A patrol robot's battery pack is raised from below in a tray until it sits under the floor of the electronics bay. Something must keep it from rattling there and keep spray out of the bay. Two are used in each robot, one near each end of the pack, so 120 a year.

- The pack is 260 × 180 mm on top, its edges rounded by 4 mm, and weighs 9.4 kg.
- With the tray screwed up, 5 mm is left between pack and floor.
- Measured from the middle of the pack's top, a socket 18 mm across rises at x = −103, y = 62 mm. It passes a 24 mm hole in the floor.
- The joint round that hole must keep out splashes.
- The second piece sits at x = +103 mm, where there is no socket.
- It must stay in place while the pack is out.

The pack needs a soft preload, and the socket's hole needs a seal. One piece of closed-cell foam does both; open cells would soak up the spray and pass it on. It is cut from 7 mm sheet, and the 5 mm gap squeezes it by 2 mm, so it keeps pressing on the pack when the robot jolts.

The pad is 40 × 166 mm. That keeps it on the flat of the pack's top, inside the rounded edges. Less their holes, two pads offer 2 × (40 × 166 − 452) = 12,376 mm², so the pack's 92 N of weight adds only 0.007 MPa in a 1 g bounce.

A 24 mm hole, 62 mm from the middle, matches the hole in the floor. At least 8 mm of foam is left all round it as the sealing land. The pad at the other end has the same hole, which does nothing there, but one shape then serves both places. Glued to the floor, the pads stay up when the battery comes down.

The model, in CadQuery:

```python
"""Battery pad. The origin is the middle of its underside, which lies at x = -103 or +103, y = 0 on the pack's top."""

import cadquery as cq

BATTERY = (260, 180, 150)
BATTERY_SOCKET = (-103, 62)
WAY_D = 24

PAD_T = 7  # squeezed to 5


def make_battery_pad():  # it also seals round the battery's socket
    return (
        cq.Workplane("XY")
        .rect(40, BATTERY[1] - 14)
        .extrude(PAD_T)
        .edges("|Z")
        .fillet(5)
        .cut(cq.Workplane("XY").center(0, BATTERY_SOCKET[1]).circle(WAY_D / 2).extrude(PAD_T))
    )


result = make_battery_pad()
```
